The hub joins a prosthetic hand to its forearm; it turns by hand, locks in steps and comes off. X = 0 is the forearm ring's face, X toward the hand; angles are in the hub's frame.

Ring side: plain bush, 20 mm bore, X -15.5 to -0.5. Behind it a wall, X -20 to -15.5, has a 14.4 mm bore and three gates 5.4 mm wide, out to radius 10. With the hub in its release position they lie at 0, 100 and 225°. A 22 mm chamber follows, to X -27. Three sprung 3 mm balls, 16 to 22 N each, press from the ring's face at radius 18.5, 120° apart; we want 15° steps. The hub carries a 2.5 mm stop pin at radius 14.2, 195°; it runs in a groove 3 mm wide and 3 mm deep in the ring's face.

Hand side: flat foot at X 3.4, 12 mm pilot bore, M3 threads at Y ±5, Z ±13.2. A 10 x 18 mm electrical socket sits on the axis, its rear face at X -22.5.

Loads: 500 N push; 150 N pull, 34 mm off axis. Sweat, grit. 200 a year.

Three jobs meet in one piece: bearing, bayonet and detent track. It is turned from 420 stainless, which resists sweat if kept greased and can be hardened where the balls run. Journal, neck and flange come from one chucking, so they run true; the journal is then ground to 19.96 mm.

The journal fills nearly the whole bush and takes the bending: 150 N x 34 mm = 5.1 N m. A 43 mm flange lands on the ring under a push. For a pull, three lugs 5 mm wide and 3.5 mm thick lie behind the wall. With all three bearing, they shear over about 52 mm², so 150 N is only 3 MPa. Turned 135° either way from release, one lug stands over a gate and a second nearly so; the third then takes almost all the pull over 17.5 mm², which is 9 MPa and still little for this steel. Their uneven spacing lets them through at one angle only.

The flange has 24 holes of 2 mm at radius 18.5, one every 15°. Each 3 mm ball settles on a hole's edge. Four countersunk M3 screws go in from the ring's side and lie flush. A 7 mm lip at the rear of the 10 mm bore stops the electrical socket when the plug is pulled out.

CAD program (CadQuery, mm):

```python
"""Wrist hub. The long journal takes the bending, the flange a push, and the lugs behind the ring's wall a pull."""

import math
import cadquery as cq

WRIST_TURN = 15
WRIST_BUSH, GATE_WALL, CHAMBER_D = (20, 23, 15), (-20, -15.5), 22  # ISO 3547 bush: bore, outside, length
NECK_D = 14
BAYONET_ANGLES = (0, 100, 225)
BAYONET_WIDE = 5
BAYONET_R = 9.8
BAYONET_ROOT = (1.6, 29)
HUB_D, HUB_GAP, HUB_FACE, HUB_END, HUB_PILOT_D, HUB_ROOT = 43, 0.15, 3.4, -23.5, 12, 0.5
HUB_SCREWS = [(y, z) for y in (-5, 5) for z in (-13.2, 13.2)]
DETENT_R = 18.5
DETENT_STEPS = 24
DETENT_SEAT_D = 2
STOP_R = 14.2
WRIST_RELEASE = 180
COAX_D = 10
COAX_LIP = (7, 1)
LINK_PIN_D = 2.5
RUNNING = 0.04
SINK_D = {2: 4.5, 3: 6.8}
CLEARANCE = {2: 2.2, 3: 3.4}


def polar(r, angle):
    return r * math.cos(math.radians(angle)), r * math.sin(math.radians(angle))


def belt(workplane, *wheels):
    """The wire of a belt that runs anticlockwise round wheels (x, y, r); it passes inside a wheel whose r is negative."""
    ahead = wheels[1:] + wheels[:1]
    normals = [
        math.atan2(by - ay, bx - ax) - math.acos((ra - rb) / math.hypot(bx - ax, by - ay))
        for (ax, ay, ra), (bx, by, rb) in zip(wheels, ahead)
    ]
    rim = lambda wheel, angle: (wheel[0] + wheel[2] * math.cos(angle), wheel[1] + wheel[2] * math.sin(angle))
    wire = workplane.moveTo(*rim(wheels[-1], normals[-1]))
    for wheel, before, after in zip(wheels, normals[-1:] + normals, normals):
        side = math.copysign(1, wheel[2])
        turn = side * ((side * (after - before)) % math.tau)
        wire = wire.lineTo(*rim(wheel, before)).threePointArc(rim(wheel, before + turn / 2), rim(wheel, after))
    return wire.close()


JOURNAL_D = WRIST_BUSH[0] - RUNNING
STOP_PIN_AT = polar(STOP_R, WRIST_RELEASE + WRIST_TURN)
STOP_HOLE_D = LINK_PIN_D + 0.05
JOURNAL_END = GATE_WALL[1] + 0.5
HUB_NECK = [(GATE_WALL[0], BAYONET_R), (GATE_WALL[0], NECK_D / 2), (JOURNAL_END, NECK_D / 2), (JOURNAL_END, BAYONET_R)]
HUB_SHAFT = [(HUB_END, BAYONET_R - 0.3), (HUB_END + 0.3, BAYONET_R), *HUB_NECK, (JOURNAL_END + 1, JOURNAL_D / 2), (HUB_GAP, JOURNAL_D / 2), (HUB_GAP, HUB_D / 2), (HUB_FACE, HUB_D / 2)]
HUB_PILOT = [(HUB_FACE, HUB_PILOT_D / 2 - 0.02), (HUB_FACE + 1.7, HUB_PILOT_D / 2 - 0.02), (HUB_FACE + 2, HUB_PILOT_D / 2 - 0.32)]
COAX_X = HUB_END + COAX_LIP[1]
HUB_INSIDE = [(HUB_FACE + 2, COAX_D / 2 + 0.2), (HUB_FACE + 1.8, COAX_D / 2), (COAX_X, COAX_D / 2), (COAX_X, COAX_LIP[0] / 2), (HUB_END, COAX_LIP[0] / 2)]


def bayonet(workplane):
    """The hub's neck with its three round lugs, seen along the axis."""
    r, aside = BAYONET_ROOT
    lug = lambda angle: (*polar(BAYONET_R - BAYONET_WIDE / 2, angle), BAYONET_WIDE / 2)
    root = lambda angle: (*polar(NECK_D / 2 + r + 0.05, angle), -r)
    return belt(workplane, *(wheel for angle in BAYONET_ANGLES for wheel in (root(angle - aside), lug(angle), root(angle + aside), (0, 0, NECK_D / 2))))


hub = (
    cq.Workplane("XY")
    .polyline(HUB_SHAFT + HUB_PILOT + HUB_INSIDE)
    .close()
    .revolve(360, (0, 0, 0), (1, 0, 0))
)
hub = (
    hub.edges()
    .filter(lambda e: e.geomType() == "CIRCLE" and abs(e.Center().x - HUB_GAP) < 0.01 and e.radius() < HUB_D / 2 - 1)
    .fillet(HUB_ROOT)
)

lug_length = GATE_WALL[0] - HUB_END
lugs = bayonet(cq.Workplane("YZ", origin=(HUB_END, 0, 0))).extrude(lug_length)
hub = hub.cut(cq.Workplane("YZ", origin=(HUB_END, 0, 0)).circle(CHAMBER_D / 2).extrude(lug_length).cut(lugs))

front = cq.Workplane("YZ", origin=(HUB_FACE, 0, 0))
hub = hub.copyWorkplane(front).polarArray(DETENT_R, 0, 360, DETENT_STEPS).hole(DETENT_SEAT_D)
hub = hub.copyWorkplane(front).pushPoints([STOP_PIN_AT]).hole(STOP_HOLE_D)

# The seats and clearance holes of ISO 10642 screws
back = cq.Workplane(cq.Plane(origin=(HUB_GAP + 0.1, 0, 0), xDir=(0, 1, 0), normal=(-1, 0, 0)))
hub = hub.copyWorkplane(back).pushPoints(HUB_SCREWS).circle(SINK_D[3] / 2).cutBlind(1)
hub = hub.copyWorkplane(back).pushPoints(HUB_SCREWS).cskHole(CLEARANCE[3], SINK_D[3], 90)

result = hub
```
